- First gear of a servo, fixed on the motor's plain 1.5 mm steel shaft. Datum: the motor's front face. The shaft ends at z 4.5.
- Mate: 48 teeth, module 0.3, 20°, shift -0.4, axis 8.55 mm away, face at z 2.8 to 3.8. Ratio 5.33:1.
- The motor goes in with this part already on it, through a 5 mm hole; a roof stands at z 4.9.
- 10.2 mN m at stall, 16,200 rpm unloaded, frequent reversals.
- Grease, dry air, and a warm motor below.
- 100,000 a year.

Nine teeth give the ratio. The load is small, 10.2 / 1.35 = 7.6 N at the teeth, so free-cutting brass will do, and it turns and hobs fast. Hardened steel would add a furnace step for nothing here.

At 3.5 mm over the tips the pinion passes easily through the 5 mm hole. A shift of +0.4 thickens the roots of so few teeth and matches the wheel.

A plain press fit, 0.02 mm tight, holds it on the shaft. There is no room for a set screw or key: only 0.36 mm of brass lies between bore and tooth root. The length is 2.4 mm, more than twice the mating face, to give the press fit grip. The pinion ends level with the shaft, and a countersink at the lower end leads the shaft in.

The model, in CadQuery:

```python
"""Motor pinion. Its lower end is z = 0, 2.1 above the motor's front face."""

import math
import cadquery as cq

LEAD_IN = 0.3
STAGES = [(9, 48, 0.3), (11, 49, 0.3), (9, 36, 0.4), (10, 34, 0.5)]
PRESSURE_ANGLE, SHIFT, TOPPING = 20, 0.4, 0.05  # pinions are shifted out and topped, wheels shifted in
BACKLASH = [0.02, 0.02, 0.02, 0.015]  # off each gear of a stage; its centres may close by 0.04
PRESS = 0.02
MOTOR_PINION_L = 2.4
BORE_CHAMFER = 30
BORE_MOUTH = LEAD_IN * math.tan(math.radians(BORE_CHAMFER))
MOTOR_SHAFT = 1.5


def polar(radius, angle):
    return radius * math.cos(angle), radius * math.sin(angle)


class Teeth:
    """Involute teeth, the first one centred on +X."""

    def __init__(self, count, module, shift, backlash, topping=0):
        self.count, self.module, self.shift, self.backlash = count, module, shift, backlash
        self.pitch_r = count * module / 2
        self.base_r = self.pitch_r * math.cos(math.radians(PRESSURE_ANGLE))
        self.tip_r = self.pitch_r + (1 + shift - topping) * module
        self.root_r = self.pitch_r - (1.25 - shift) * module
        self.foot_r = max(self.base_r, self.root_r + 0.25 * module)

    def half(self, radius):
        """Half the angle that a tooth covers at this radius."""
        angle, local = math.radians(PRESSURE_ANGLE), math.acos(min(self.base_r / radius, 1))
        thickness = self.module * (math.pi / 2 + 2 * self.shift * math.tan(angle)) - self.backlash
        return thickness / (2 * self.pitch_r) + math.tan(angle) - angle - math.tan(local) + local

    def outline(self):
        radii = [self.foot_r + (self.tip_r - self.foot_r) * (k / 4) ** 1.5 for k in range(5)]
        step = 2 * math.pi / self.count
        wire = cq.Workplane("XY").moveTo(*polar(self.foot_r, -self.half(self.foot_r)))
        for at in (k * step for k in range(self.count)):
            rising = [polar(r, at - self.half(r)) for r in radii]
            falling = [polar(r, at + self.half(r)) for r in reversed(radii)]
            wire = (
                wire.spline(rising[1:], includeCurrent=True)
                .threePointArc(polar(self.tip_r, at), falling[0])
                .spline(falling[1:], includeCurrent=True)
                .threePointArc(polar(self.root_r, at + step / 2), polar(self.foot_r, at + step - self.half(self.foot_r)))
            )
        return wire.close()


PINIONS = [Teeth(pinion, module, SHIFT, backlash, TOPPING) for (pinion, _, module), backlash in zip(STAGES, BACKLASH)]

bore_r = (MOTOR_SHAFT - PRESS) / 2
bore = (
    cq.Workplane("XZ")
    .polyline([(0, 0), (bore_r + BORE_MOUTH, 0), (bore_r, LEAD_IN), (bore_r, MOTOR_PINION_L), (0, MOTOR_PINION_L)])
    .close()
    .revolve(360, (0, 0), (0, 1))
)

result = PINIONS[0].outline().extrude(MOTOR_PINION_L).cut(bore)
```
